Food rides in this container inside a delivery robot. Staff lift it out by hand, without tools, to wash it.

Datum: the top of the rim that it hangs in, at the middle of the opening.
- Rim opening: 334 mm square, with corner radii of 11.5 mm in front and 18.5 mm behind, widened to 355 mm over the middle 100 mm of the left and right sides.
- A foam cushion, 136 mm wide and 170 mm long, carries the floor 221 mm below the datum. Its middle lies 51.5 mm behind the datum.
- The lid's underside is 6 mm above the datum. Its seal stands on the rim, its inner edge 178.5 mm to left and right, 229 mm ahead and 189 mm behind, with corner radii of 98.5 mm in front and 73.5 mm behind; the container must never touch it.
- Contents: 11 kg at most; a pizza box 310 mm square; at least 20 litres.
- A loose cup holder, 310 x 110 mm, must stay put at the front or rear end.
- Spills, hot food, washing. 200 a year.

A deep, seamless tub that is washed and dropped suits rotationally moulded HDPE with 3 mm walls. It is moulded closed, and the cap is routed off down to the flange.

Outside, the mouth is 329 mm square, which leaves 2.5 mm of play a side for the scatter in shrinkage. Inside, the floor is 320 mm square and the mouth 323 mm. With 221 mm of depth that holds over 22 litres.

The flange is 348 mm wide and its corners follow the seal's, so it ends 4.5 mm from the seal at the sides and 2.7 mm at the corners. The wall meets the rim after 2.5 mm, before the flange can reach it. At 3 mm thick the flange stays 3 mm under the lid.

A finger pocket in each side wall bulges out about 11 mm, where the rim is widened. The pockets are undercuts, so the mould parts sideways. Two floor ribs, 10 mm high, leave 115 mm at either end, which keeps the 110 mm cup holder in place.

The model, in build123d:

```python
"""Cargo bin. The brief's datum lies at (0, 38.5, 503) here; z points up, and the front is toward -y."""

from build123d import *

SIDES = (1, -1)  # left, right
RIM_TOP = 503
LID_ROW = (RIM_TOP + 3.9, 188, -200, 237, 108, 83)
BIN_ROW, BIN_Z, BIN_WALL, BIN_DRAFT = (RIM_TOP, 164.5, -126, 203, 9, 16), 282, 3, 1.5
BIN_Y, FLANGE_HALF, FLANGE_ENDS, FLANGE_INSET = sum(BIN_ROW[2:4]) / 2, 174, (-132, 210), 12.2
GRIP, GRIP_X, GRIP_Z = (90, 38), 175, 471  # a finger pocket in each side wall
BIN_RIB, BIN_RIB_Y = (6, 10), 39  # two ribs across the floor keep the cup holder at either end


def outline(points, plane=Plane.XY):
    """A polygon; a third number rounds that corner."""
    with BuildSketch(plane) as sketch:
        turn = sum(a[0] * b[1] - a[1] * b[0] for a, b in zip(points, [*points[1:], points[0]]))
        Polygon(*[p[:2] for p in (points if turn > 0 else points[::-1])], align=None)
        for x, y, radius in (p for p in points if len(p) == 3):
            fillet(sketch.vertices().sort_by_distance((x, y, 0))[0], radius)
    return sketch.sketch


def both_halves(half):
    return [*half, *((-p[0], *p[1:]) for p in reversed(half))]


def level(z):
    return Plane.XY.offset(z)


def plan(row, inset=0, rise=0):
    """The outline of a row, set in all round."""
    z, half, nose, tail, nose_r, tail_r = row
    return outline(both_halves([(half - inset, nose + inset, nose_r - inset), (half - inset, tail - inset, tail_r - inset)]), level(z + rise))


def bin_flange(grow=0):
    """It is narrower than the rim's land all round: whatever its size, the bin's wall meets the rim before its flange meets the seal."""
    nose, tail = FLANGE_ENDS[0] - grow, FLANGE_ENDS[1] + grow
    with BuildSketch() as sketch:
        add(plan(LID_ROW, FLANGE_INSET - grow, -LID_ROW[0]))
        add(outline(both_halves([(FLANGE_HALF + grow, nose), (FLANGE_HALF + grow, tail)])), mode=Mode.INTERSECT)
        fillet([vertex for end in (0, -1) for vertex in sketch.vertices().group_by(Axis.Y)[end]], 10 + grow)
    return sketch.sketch


def bin_form(wall, past=0):
    """The bin's outside, or the room in it: its floor, 320 square, takes the box of a 305 mm pizza."""
    with BuildPart() as part:
        loft([plan(BIN_ROW, BIN_DRAFT + wall, BIN_Z - RIM_TOP + wall), plan(BIN_ROW, wall, past)], ruled=True)
        fillet(part.edges().group_by(Axis.Z)[0], 6.5 - wall)
        with BuildPart() as pockets:
            with Locations((0, BIN_Y, GRIP_Z)):
                Box(2 * (GRIP_X - wall), GRIP[0] - 2 * wall, GRIP[1] - 2 * wall)
            fillet(pockets.edges(), 6.5 - wall)
        for side in SIDES:
            y, half, top = BIN_Y + side * BIN_RIB_Y, BIN_RIB[0] / 2 + wall, BIN_Z + BIN_RIB[1] + wall
            extrude(outline([(y - half, BIN_Z), (y + half, BIN_Z), (y + half, top, half - 0.5), (y - half, top, half - 0.5)], Plane.YZ), amount=GRIP_X, both=True, mode=Mode.SUBTRACT)
    return part.part


with BuildPart() as part:
    add(bin_form(0))
    extrude(level(RIM_TOP) * bin_flange(), amount=BIN_WALL)
    add(bin_form(BIN_WALL, BIN_WALL), mode=Mode.SUBTRACT)
    fillet(part.faces().sort_by(Axis.Z)[-1].inner_wires()[0].edges(), BIN_WALL)
    pocketed = part.faces().filter_by(lambda face: face.inner_wires() and face.normal_at().X * face.center().X < -1)
    fillet([edge for face in pocketed for edge in face.inner_wires()[0].edges()], BIN_WALL)

result = part.part
```
